Each end of a servo motor's laminated stator needs a part that keeps the coils off the steel and in place while they are wound, 60,000 a year in all. From the stack's end face (z = 0, outward positive), it meets twelve teeth 7.5 mm wide, spaced 30° from 0°, between radius 27.5 and 35.5 mm, slot mouths 2.5 mm wide, and four 2.2 mm holes at radius 36.5 mm, 0, 90, 180 and 270°; paper slot liners stand out to z = 3, and the coil ends lie from there to z = 7.5. A rotor 51.5 mm across passes through the middle, the housing round it has a 78 mm bore, and the winding reaches about 125 °C and mustn't feed a flame.

The part has to insulate, stay stiff while wire is pulled over it and later at 125 °C, and resist flame, so it is moulded in PA6 with 30% glass, grade V0. It parts on the face that lies on the stack, and its ribs and cheeks have draft away from it.

A 1.5 mm base repeats the slots of the sheet. On each tooth, two ribs 1.2 mm wide rise to z = 3, level with the edges of the paper liners, so the wire lies on ribs and doesn't crush the paper. An inner and an outer cheek rise to z = 8.5, 1 mm above the coil, and keep its turns from sliding into the bore or outward.

The base is 76.4 mm across and clears the housing by 0.8 mm all round. Its bore is 52.9 mm, so the rotor passes freely. Four 2 mm pegs set the angle. They repeat every 90°, as the teeth do, so one shape serves both ends.

The model, in build123d:

```python
"""End insulator."""

from math import cos, radians, sin
from build123d import *

DRAFT = 1
SLOTS, STATOR_BORE = 12, 52.5
TOOTH_W, TOOTH_TIP, TOOTH_ROOT, SLOT_MOUTH, SLOT_R, MOUTH_R = 7.5, 27.5, 35.5, 2.5, 0.6, 0.3
PEG_D, PEG_H, PEG_R = 2, 2, 36.5
INSULATOR_D, INSULATOR_BORE, INSULATOR_T, INSULATOR_H, INSULATOR_TAB = 76.4, 52.9, 1.5, 8.5, 9
LINER_CUFF = 3
SADDLE_W = 1.2  # two ribs on each tooth carry the coil at the height of the cuff


def polar(r, angle):
    return r * cos(radians(angle)), r * sin(radians(angle))


def circle_of(r, count, start=0):
    return [polar(r, start + k * 360 / count) for k in range(count)]


def level(z):
    return Plane.XY.offset(z)


def rounded(corners):
    """A face from (x, y, corner radius) points."""
    with BuildSketch() as face:
        Polygon(*[(x, y) for x, y, _ in corners], align=None)
        for radius in {r for _, _, r in corners if r}:
            fillet([face.vertices().sort_by_distance((x, y, 0))[0] for x, y, r in corners if r == radius], radius)
    return face.sketch


HALF_SLOT = radians(180 / SLOTS)


def from_tooth(along, across):
    """A point of the slot that lies on the X axis, measured along and across the tooth beside it."""
    return along * cos(HALF_SLOT) + across * sin(HALF_SLOT), along * sin(HALF_SLOT) - across * cos(HALF_SLOT)


def on_tip(inset, y):
    """The point at y on the line that lies inset behind the tooth's tip."""
    tip = TOOTH_TIP + inset
    return from_tooth(tip, (tip * sin(HALF_SLOT) - y) / cos(HALF_SLOT))


def slot_corners(inset=0):
    """One side of that slot, from the tooth's tip to the slot's floor."""
    tip, root, flank = TOOTH_TIP + inset, TOOTH_ROOT - inset, TOOTH_W / 2 + inset
    return [on_tip(inset, SLOT_MOUTH / 2 - inset), from_tooth(tip, flank), from_tooth(root, flank), (root / cos(HALF_SLOT), 0)]


def slot_outline():
    """The slot as (x, y, corner radius), open to the bore."""
    mouth, *corners, floor = slot_corners()
    side = [(STATOR_BORE / 2 - 1, SLOT_MOUTH / 2, 0), (*mouth, MOUTH_R), *[(*corner, SLOT_R) for corner in corners]]
    return [*side, (*floor, SLOT_R), *[(x, -y, r) for x, y, r in reversed(side)]][::-1]


PEGS = circle_of(PEG_R, 4)

slot = rounded(slot_outline())
rise = INSULATOR_H - INSULATOR_T
with BuildPart() as insulator:
    with BuildSketch():
        Circle(INSULATOR_D / 2)
        Circle(INSULATOR_BORE / 2, mode=Mode.SUBTRACT)
        with PolarLocations(0, SLOTS, 180 / SLOTS):
            add(slot, mode=Mode.SUBTRACT)
    extrude(amount=INSULATOR_T)
    # An outer and an inner cheek on each tooth keep its coil in place
    with BuildSketch(level(INSULATOR_T)):
        with PolarLocations(TOOTH_ROOT + 0.7, SLOTS):
            Rectangle(1.2, INSULATOR_TAB + 4)
        with PolarLocations(TOOTH_TIP - 0.52, SLOTS):
            Rectangle(1, INSULATOR_TAB)
    extrude(amount=rise, taper=0.7)
    with BuildSketch(level(INSULATOR_T)):
        with PolarLocations((TOOTH_TIP + TOOTH_ROOT) / 2, SLOTS):
            with GridLocations(0, TOOTH_W - SADDLE_W, 1, 2):
                Rectangle(TOOTH_ROOT - TOOTH_TIP + 1, SADDLE_W)
    extrude(amount=LINER_CUFF - INSULATOR_T, taper=DRAFT)
    with Locations(PEGS):
        Cylinder(PEG_D / 2, PEG_H, align=(Align.CENTER, Align.CENTER, Align.MAX))

result = insulator.part
```
